- Closes the lower front of a plasma cutter's carriage and pushes slag off the rail as the carriage runs along it.
- Datum: the rail's centre line and the floor. The rail is symmetrical, but for what its channels hold:
  - crown 72 high in the middle, falling to 63 at 47 out
  - channel floor 52 high, from 47 to 82 out; from 70 outward, seen from the front, a rack fills the right one all along, while the left one holds only a 24 long stop near each end, and the apron runs over the front one; rack and stops are 67 high, their screw heads up to 71
  - rail top 72 high, from 82 to 100 out, with a guide shaft bulging to 103
- The housing's side walls have inner faces 133 out and end 62 above the floor. The panel above ends at 131.
- Threaded M4 points lie just behind, 77 either side of centre and 118 high.
- A stop dog under the carriage runs in the left channel, 27 behind the apron, from 64.5 to 79.5 out and down to 55 above the floor.
- Must come off from the front and never touch the rail.
- Hot slag, dust. 300 a year.

A flat sheet is enough, since the side walls and the panel above already make the box. I use 2 mm steel, which stands hot slag where a plastic skirt would melt. It is laser-cut, so the shaped lower edge costs no tool, and powder coated black.

That edge follows the rail with a 3 mm gap: over the crown, over the rail tops, and past the guide shafts. In each channel a tab 17 mm wide reaches down to 55 mm above the floor. It stops 67 mm out, 3 mm short of the rack's teeth, and sweeps the open part of the right channel. The left tab must end there too, to pass the stop, and so leaves an opening 15 mm wide and 23 mm high wherever there is no stop. Slag in that strip gets past the apron; the stop dog behind it pushes the slag on toward the stop, where it must be brushed out before it builds up and shortens the travel. Outside the shafts the edge drops to 62 mm, level with the side walls.

The sheet is 265 mm wide, leaving 0.5 mm at each side, and ends 1 mm below the panel above. Two 5 mm holes take M4 screws with room to centre the gaps.

CAD program (CadQuery, mm):

```python
"""Apron, drawn lying flat: x from the rail's centre line, y up from the floor; its front faces +z."""

import cadquery as cq

BASE_H = 70
BASE_LIFT = 2
RAIL_X, CROWN_X, CROWN_EDGE, CHANNEL_Z = 82, 47, 61, 50
SHAFT_D = 10
SHAFT_X = 98
RACK_H = 12
CASE_W = 270
CASE_LOW = 62
SHEET = 2
SEAM = 1
SKIRT_GAP = 3
COVER_HOLE = 5
APRON_TOP = 130
FRONT_SCREWS = [(-77, 118), (77, 118)]


def skirt_cut():
    """What the apron leaves free round the rail; a tab runs in each channel, clear of rack and stops."""
    g, wall = SKIRT_GAP, RAIL_X - RACK_H - SKIRT_GAP
    top, tab, edge, side, crown = BASE_LIFT + BASE_H + g, BASE_LIFT + CHANNEL_Z + g, BASE_LIFT + CROWN_EDGE + g, SHAFT_X + SHAFT_D / 2 + g, CROWN_X + g
    half = [(CASE_W, 0), (CASE_W, CASE_LOW), (side, CASE_LOW), (side, top), (wall, top), (wall, tab), (crown, tab), (crown, edge)]
    return (
        cq.Workplane("XY")
        .polyline(half)
        .threePointArc((0, top), (-crown, edge))
        .polyline([(-x, z) for x, z in half[-2::-1]], includeCurrent=True)
        .close()
        .extrude(SHEET)
        .edges("|Z")
        .filter(lambda e: e.Center().y > 1)
        .fillet(1.5)
    )


screw_holes = cq.Workplane("XY").pushPoints(FRONT_SCREWS).circle(COVER_HOLE / 2).extrude(SHEET)

apron = (
    cq.Workplane("XY", origin=(0, CHANNEL_Z, 0))
    .box(CASE_W - 2 * SHEET - SEAM, APRON_TOP - CHANNEL_Z, SHEET, centered=(True, False, False))
    .cut(skirt_cut())
    .cut(screw_holes)
)

result = apron
```
